Design the piece that lets a soft foam drone body be screwed to a stiff chassis and taken off again.

- Below it is a flat chassis ear, 1.5 mm thick, with two 1.9 mm holes 15 mm apart. Thread-forming screws, 1.7 × 6 mm, come up through them.
- Above it is solid bead foam of expanded polypropylene, 20 g/l, more than 15 mm deep, which can be moulded to suit the piece. The piece stays in the foam when the screws come out.
- Four of them share the body's load. In a hard landing at 26 g, a 77 g body presses down with about 20 N, or 5 N on each.
- The screws are undone now and then for repairs.
- 240,000 a year.

Foam this light cannot hold a thread, so the pad has to take the screws and spread their load. It is injection moulded in ABS, which takes thread-forming screws and glues well. Polypropylene does not, so the glue must be one made for polypropylene foam.

A plate of 11 × 22 × 1.5 mm lies flat against the foam. The 5 N over about 230 mm² is only 0.022 MPa. Two 4.2 mm bosses, 15 mm apart, rise 5.5 mm from the plate into the foam. They give the screws their depth and keep the pad from sliding while the glue sets.

The 1.35 mm holes run right through the 7 mm height. A 6 mm screw spends 1.5 mm in the ear, so 4.5 mm is left for thread and its tip stays inside. Plate and bosses taper by 1° toward the foam, so a plain two-plate mould releases the pad.

The model, in CadQuery:

```python
"""Hull pad. Glued into the foam; takes two screws from the chassis.

The underside is at z = 0, and the chassis's centre is at x = 0, 58 mm from the pad's middle.
"""

import cadquery as cq

DRAFT = 1
PILOT_D = 1.35
BOSS_D = 4.2
PAD_R = 58
PAD_LENGTH = 11
PAD_WIDTH = 22
PAD_THICKNESS = 1.5
PAD_SCREW_Y = 7.5
PAD_BOSS_HEIGHT = 7

pad_bosses = [(PAD_R, -PAD_SCREW_Y), (PAD_R, PAD_SCREW_Y)]
pad_outline = cq.Sketch().rect(PAD_LENGTH, PAD_WIDTH).vertices().fillet(3).reset()

bosses = (
    cq.Workplane("XY", origin=(0, 0, PAD_THICKNESS))
    .pushPoints(pad_bosses)
    .circle(BOSS_D / 2)
    .extrude(PAD_BOSS_HEIGHT - PAD_THICKNESS, taper=DRAFT)
)

pad = (
    cq.Workplane("XY", origin=(PAD_R, 0, 0))
    .placeSketch(pad_outline)
    .extrude(PAD_THICKNESS, taper=DRAFT)
    .union(bosses)
    .copyWorkplane(cq.Workplane("XY", origin=(0, 0, PAD_BOSS_HEIGHT)))
    .pushPoints(pad_bosses)
    .hole(PILOT_D)
)

result = pad
```
